The outer cloth of a harness's shoulder pad carries the strap pull from one end of the pad to the other. The datum is the pad's top corner nearest the neck; x runs outward, y up.

- A strap buckle hangs at the top at (20, 2), heading almost straight up. Another hangs at the lower end at (140, −289), heading outward and 32° down. Both are 32 mm wide.
- Their webbing tabs, 25 mm wide, are sewn to this cloth, as is a chest-strap rail, at (26, −129) and (41, −214).
- Pull: 103 N from buckle to buckle.
- 5 mm foam and a 2 mm knit lining are cut to the same outline. A tape binds all edges and covers 3 mm.
- One shape serves both shoulders, turned over.
- Sweat, and washing at 30 °C.
- 6,000 a year.

The two buckles set the line: straight down over the shoulder, then outward under the arm. The top is 53 mm wide to spread the load on the shoulder. The lower end narrows to 32 mm, the width of its buckle.

The tabs are short, so the cloth between them carries the pull. At the lower end that is 103 N on 32 × 0.5 mm, about 6 MPa, which suits woven nylon and lets it stay thin.

The bend is rounded at 110 mm on its outer edge and 90 mm on its inner one, so the binding tape can follow without pleats. End corners are rounded at 3 to 4 mm, which only blunts them: the tape's inner edge is left a radius of 0 to 1 mm there, so the tape is folded into a mitre at each of the four. Because the binding hides every edge, there is no need to seal them, and a steel-rule die cuts the outline in one stroke. The cloth has no holes; everything is sewn straight onto it.

CAD program (build123d, mm):

```python
"""Pad face. The brief's datum, the top corner nearest the neck, is at (61, 801) here; x runs outward and y up, as in the brief."""

from build123d import *

TAPE = 0.5
PAD = [(114, 801, 3), (61, 801, 3), (62, 598, 110), (187, 497, 4), (208, 521, 4), (121, 612, 90)]


def round_corners(corners):
    """Rounds the current sketch's (x, y, radius) corners."""
    for x, y, radius in corners:
        fillet(vertices().sort_by_distance((x, y, 0))[0], radius)


def pad_outline():
    with BuildSketch() as outline:
        Polygon(*(corner[:2] for corner in PAD), align=None)
        round_corners(PAD)
    return outline.face()


with BuildPart() as face:
    extrude(pad_outline(), TAPE / 2, both=True)

result = face.part
```
